A surgical endoscope's bending tip is worked by thin nitinol rods that are pushed as well as pulled. For 60 mm, between their guide tubes and the stem, they cross an open bore where they would buckle.

- Bore: 7.6 mm across and 60 mm long, closed at both ends by the neighbouring parts.
- Eight rods of 0.6 mm on a 2.85 mm radius, at 15, 35, 75, 115.5, 195, 215, 255 and 295.5°. They slide up to 10.4 mm either way, at up to 100 N.
- The rings ahead have 18 rod places on that radius: 15, 35, 55, 75, 96, 115.5, 135, 154.5 and 174°, and the same again half a turn on.
- The guide tubes behind have 0.7 mm bores.
- A 2.5 mm camera cable runs down the middle.
- Steam at 134 °C, no lubricant. 20 a year.

Each rod needs a wall round it over nearly the whole 60 mm, and no drill makes a 0.7 mm hole that long in a soft rod. An extruded profile has the lumens from the start and only needs cutting to length. A year's need is 1.2 m.

PTFE lets the rods slide dry and stands the steam, but at 134 °C it grows about 0.8 mm longer than the steel bore, which has to be tested. A core that filled all 60 mm would have no room for this and would press on the parts at both ends, so it is 59 mm long. A rod does not buckle over the 1 mm that this leaves open. The lumens are 0.7 mm, as in the guide tubes, so a pushed rod has 0.05 mm to move sideways. All 18 places are there to match the rings; ten stay empty. The thinnest wall between two lumens is about 0.27 mm.

The middle has a 2.7 mm bore for the cable. The outside is 7.4 mm, 0.2 mm under the bore, so the core slips in over the rods. It needs no fastening, since the parts at both ends shut it in.

The model, in build123d:

```python
"""Holder core."""

import math
from build123d import *

CUT = Mode.SUBTRACT


def polar(radius, angle, z=0):
    return Vector(radius * math.cos(math.radians(angle)), radius * math.sin(math.radians(angle)), z)


ROD_R = 2.85
ROD_ANGLES = [half + a for half in (0, 180) for a in (15, 35, 55, 75, 96, 115.5, 135, 154.5, 174)]  # the 18 rod places of the rings ahead
GUIDE_BORE = 0.7
GUIDE_END = 230
CORE_PLAY = 0.2
CORE_BORE = 2.7
STEM_START = 290
GROWTH_ROOM = 1  # in steam the core outgrows the steel bore by about 0.8
INSTRUMENT_D = 8
SCOPE_D = 10
HOLDER_BORE = {INSTRUMENT_D: 7, SCOPE_D: 7.6}
LUMENS = [polar(ROD_R, a) for a in ROD_ANGLES]
bore = HOLDER_BORE[SCOPE_D]
z0 = GUIDE_END
z1 = STEM_START - GROWTH_ROOM

with BuildPart() as profile:
    with BuildSketch(Plane.XY.offset(z0)):
        Circle((bore - CORE_PLAY) / 2)
        Circle(CORE_BORE / 2, mode=CUT)
        with Locations(*LUMENS):
            Circle(GUIDE_BORE / 2, mode=CUT)
    extrude(amount=z1 - z0)

result = profile.part
```
